- Keeps a warehouse robot's drive wheel on its axle.
- Wheel hub: aluminium, 20 mm bore with a 0.5 chamfer, a keyway 6 mm wide that reaches 12.8 mm from the centre, and a flat front face 68 mm across.
- Axle: ends 0.5 mm below that face, with an M8 thread 18 deep on its centre.
- Screw: M8 x 20 button head on a bought washer of 24 x 2 mm.
- Load: the screw's clamping force, and about 250 N sideways when the wheel skids.
- Fitters remove it at every tyre change; it sits in the open, near a dusty floor.
- Quantity: 1,200 a year, two for each robot.

The hub's bore is 21 mm wide at its chamfer, so the 24 mm bought washer alone would rest on a ring only 1.5 mm wide and dig into the aluminium. This disc is 44 mm across and overlaps the bore by 11.5 mm, and the keyway by about 9 mm, well inside the 68 mm flat.

It is laser-cut from 3 mm S235. With the bought washer it leaves the M8 x 20 screw about 14.5 mm in the axle, short of the thread's end. The axle stops 0.5 mm below the hub's face, so the disc presses on the hub alone and all the clamping force reaches the wheel.

A plain 9 mm hole and two flat faces mean that it can't be fitted the wrong way round. Tumbling takes off the laser's edge for the fitters' hands, and blackening gives light protection indoors.

CAD program (CadQuery, mm):

```python
"""Wheel washer."""

import cadquery as cq

CLEAR = {2.5: 2.9, 3: 3.4, 4: 4.5, 5: 5.5, 6: 6.6, 8: 9}  # clearance holes, ISO 273
WHEEL_WASHER_D, WHEEL_WASHER_T = 44, 3

result = (
    cq.Workplane("XY")
    .circle(WHEEL_WASHER_D / 2)
    .circle(CLEAR[8] / 2)
    .extrude(WHEEL_WASHER_T)
)
```
